The front roller of a robot's pipe intake has to ride up over a pipe on the carpet, so it hangs on a swinging link at each side. Angles are from horizontal with the roller down; the datum is the link's pivot.

- The pivot is a fixed bush 30 mm across. The room between the intake's side plate and the bush's 38 mm collar is 6.6 mm.
- The front roller's axis is 150 mm away, at −61°. Its bearing is 24 mm across, backed by a small plate with 4 mm rivets 21 mm either side, on a line at −42°.
- A cross shaft ties both links with an M5 screw, 86 mm away at −54.4°.
- A fixed 10 mm stop sleeve stands 82 mm away at −88°. It must allow 30° of lift.
- Springs press the roller down with less than 100 N over both links.
- It sticks out in front and gets rammed.
- Two a year.

Ramming decides the material. The spring load is small, but the link takes the knock when the roller meets a wall or another robot. Polycarbonate bends and springs back where thin aluminium would stay bent. It is routed from 6 mm sheet, which leaves 0.3 mm of play at each face in the 6.6 mm gap.

The pivot hole is 30.3 mm, so that the link turns freely on its bush, and the 46 mm eye round it is wider than the collar that keeps it on. The bearing's hole is 23.92 mm, a tighter press than metal would get because plastic gives. The eye there is 56 mm across and holds the backing plate's rivets.

An arc slot 10.4 mm wide, on an 82 mm radius and 30° long, runs over the stop sleeve. Its two ends limit the travel, so no other stop is needed. The outline is a band round pivot, slot and roller. The flat plate serves either side.

The part in build123d (millimetres):

```python
"""Intake link. The origin is the pivot of the whole intake, x forward and y up; the link's own pivot is STAR_ROLLER, at (300.9, -24.0)."""

import math
from build123d import *

def polar(radius, angle, centre=(0, 0)):
    return centre[0] + radius * math.cos(math.radians(angle)), centre[1] + radius * math.sin(math.radians(angle))


def heading(a, b):
    return math.degrees(math.atan2(b[1] - a[1], b[0] - a[0]))


def arc(radius, start, end, centre=(0, 0)):
    return tuple(polar(radius, angle, centre) for angle in (start, (start + end) / 2, end))


def belt_radius(teeth):
    return teeth * BELT_PITCH / (2 * math.pi)


def belted(start, angle, belt_teeth, teeth_a, teeth_b):
    """The centre of the second pulley of a stock belt that runs from start at that angle."""
    step = belt_radius(teeth_a) - belt_radius(teeth_b)
    runs = BELT_PITCH * (belt_teeth - (teeth_a + teeth_b) / 2)
    return polar((runs + math.sqrt(runs ** 2 - 8 * step ** 2)) / 4, angle, start)


RIVET_HOLE = 4.1
BOLT_HOLE = 5.2
BEARING_D = 24  # flanged bearing for the hex shafts
PLASTIC_SEAT = BEARING_D - 0.08
PINION = 12
BELT_PITCH = 5
ROLLER_PULLEY = 18
SIDE_T = 6
INTAKE_MOTOR = (72.5, -4)
FEED_PULLEY = 36
FEED_ROLLER = belted(INTAKE_MOTOR, 1.5, 54, PINION, FEED_PULLEY)
STAR_ROLLER = belted(FEED_ROLLER, -8, 81, ROLLER_PULLEY, ROLLER_PULLEY)
FRONT_ROLLER = belted(STAR_ROLLER, -61, 78, ROLLER_PULLEY, ROLLER_PULLEY)
FLANGE_RIVET = 21
FRONT_FLANGE_TURN = -42
BUSH_D = 30
FLOAT, STOP_R, STOP_ANGLE, STOP_D = 30, 82, -88, 10  # the front roller's links lift so far, on a stop pin in an arc slot
LINK_TIE = (351, -94)


def joined(arcs):
    """A face from corner arcs (start, middle, end) and the straight lines between them."""
    edges = []
    for (a, m, b), (following, _, _) in zip(arcs, arcs[1:] + arcs[:1]):
        if math.dist(a, b) > 1e-6:
            edges.append(Edge.make_three_point_arc(a, m, b))
        if math.dist(b, following) > 1e-6:
            edges.append(Edge.make_line(b, following))
    face = Face(Wire(edges))
    return face if face.normal_at().Z > 0 else -face


def wraps(circles):
    """Where a band meets and leaves each circle (x, y, r), anticlockwise; a negative r is a hollow in the outline."""
    normals = [heading(a, b) - math.degrees(math.acos((a[2] - b[2]) / math.dist(a[:2], b[:2]))) for a, b in zip(circles, circles[1:] + circles[:1])]
    return [(a, a + (b - a) % 360 if c[2] > 0 else a - (a - b) % 360) for c, a, b in zip(circles, normals[-1:] + normals[:-1], normals)]


def around(*circles):
    """The face inside a band round circles (centre, r)."""
    circles = [(*centre, r) for centre, r in circles]
    return joined([tuple(polar(c[2], t, c) for t in (a, (a + b) / 2, b)) for c, (a, b) in zip(circles, wraps(circles))])


def arc_slot(radius, start, end, width, centre=(0, 0)):
    r = width / 2
    cap = lambda angle, first: arc(r, angle + first, angle + first + 180, polar(radius, angle, centre))
    return joined([arc(radius + r, start, end, centre), cap(end, 0), arc(radius - r, end, start, centre), cap(start, 180)])


def disc(diameter, at=(0, 0)):
    return Face(Wire.make_circle(diameter / 2, Plane((*at, 0))))


def boss(faces, start, end, plane=Plane.XY, mode=Mode.ADD):
    """Extrudes flat faces between two levels over a plane."""
    faces = faces if isinstance(faces, list) else [faces]
    extrude([f.moved(plane.offset(start).location) for f in faces], amount=end - start, dir=plane.z_dir, mode=mode)


def pocket(faces, start=-100, end=100, plane=Plane.XY):
    boss(faces, start, end, plane, Mode.SUBTRACT)


def drill(points, diameter, start=-100, end=100, plane=Plane.XY):
    pocket([disc(diameter, p) for p in points], start, end, plane)


def flange_rivets(centre, turn):
    return [polar(FLANGE_RIVET, turn + a, centre) for a in (0, 180)]


with BuildPart() as link:
    boss(around((STAR_ROLLER, 23), (polar(STOP_R, STOP_ANGLE - FLOAT, STAR_ROLLER), 12), (FRONT_ROLLER, 28)), 0, SIDE_T)
    pocket(arc_slot(STOP_R, STOP_ANGLE - FLOAT, STOP_ANGLE, STOP_D + 0.4, STAR_ROLLER))
    drill([STAR_ROLLER], BUSH_D + 0.3)
    drill([FRONT_ROLLER], PLASTIC_SEAT)
    drill([LINK_TIE], BOLT_HOLE)
    drill(flange_rivets(FRONT_ROLLER, FRONT_FLANGE_TURN), RIVET_HOLE)

result = link.part
```
